Two hollow uprights of a robot are joined at the top by this hidden part, which also carries the touch screen and stop button. Take x from the middle and z from the uprights' tops.

- Each upright has a chamber 40.6 mm deep (front to back) and 12.5 mm wide, with its inner face at x ±206. Countersunk M5 × 12 screws come through that 5 mm wall at z −20, −55 and −90.
- Brackets sit on a level face at z 128, with M4 screws at x −58, −22, 22 and 101.
- Plastic shells screw to it with M4 at z 17, 11 mm to either side of its middle.
- The shells leave a channel from z 115 to 152. At the corners its inner wall has a 47.5 mm radius about x ±156, z 68, and its outer wall a 79.5 mm radius about x ±139, z 73.
- Someone may lean on the middle with 150 N.

One bar bent to an arch does this without a joint at the corners. It is 40 × 8 mm flat bar in 6061-T6, bent twice, then drilled and tapped. The 40 mm width fills the chamber with 0.6 mm to spare. The outsides of the legs are 428 mm apart, and their inner faces lie on the uprights' walls.

The inside bend radius is 54 mm. That is nearly seven times the thickness, gentle enough for T6, and it clears the shells' inner corner by 1.5 to 2 mm.

Each leg runs 115 mm into its upright, past all three screws. An M5 × 12 screw has 7 mm left after the wall, so the 8 mm bar takes the whole thread and nothing sticks out.

As a simple beam over 420 mm, 150 N gives 15.8 N m. Across an M4 hole that is 41 MPa, and the bar sags 2 mm at most.

The part in CadQuery (millimetres):

```python
"""Crossbar core. z = 0 lies in the middle of the level bar's thickness, 124 above the uprights' tops."""

import cadquery as cq

SIDES = (-1, 1)
ARCH_X = 221
UPRIGHT_T = 20
UPRIGHT_BACK = 5
INNER_X = ARCH_X - UPRIGHT_T
CORE_X = INNER_X + UPRIGHT_BACK  # the legs lie against this face of the uprights' chambers
NECK_Z = 895  # the uprights' tops, above the floor
BAR_W, CORE_T, CORE_R, CORE_Z, LAP = 40, 8, 58, 1019, 115
LAP_SCREWS = (20, 55, 90)  # down from the uprights' tops
LEG_SCREW_Y = 11
LEG_SCREW_Z = 912
HAT_LEFT = -44
HAT_RIGHT = 87
HAT_SCREWS, MOUNT_FOOT_SCREWS = (HAT_LEFT - 14, HAT_RIGHT + 14), (-22, 22)


def arch(half_width, top, radius):
    """A block from the legs' feet up to a height, with its two upper corners rounded."""
    foot = NECK_Z - LAP - CORE_Z
    return (
        cq.Workplane("XY", origin=(0, 0, foot))
        .box(2 * half_width, BAR_W, top - foot, centered=(True, True, False))
        .edges("|Y and >Z")
        .fillet(radius)
    )


core = arch(CORE_X + CORE_T, CORE_T / 2, CORE_R + CORE_T / 2).cut(
    arch(CORE_X, -CORE_T / 2, CORE_R - CORE_T / 2)
)

# screws down through the level bar
core = (
    core.copyWorkplane(cq.Workplane("XY", origin=(0, 0, CORE_T)))
    .pushPoints([(at, 0) for at in HAT_SCREWS + MOUNT_FOOT_SCREWS])
    .hole(4, 2 * CORE_T)
)

# screws across both legs
across = cq.Workplane("YZ", origin=(ARCH_X, 0, 0))
core = (
    core.copyWorkplane(across)
    .pushPoints([(0, NECK_Z - z - CORE_Z) for z in LAP_SCREWS])
    .hole(5, 2 * ARCH_X)
    .copyWorkplane(across)
    .pushPoints([(s * LEG_SCREW_Y, LEG_SCREW_Z - CORE_Z) for s in SIDES])
    .hole(4, 2 * ARCH_X)
)

result = core
```
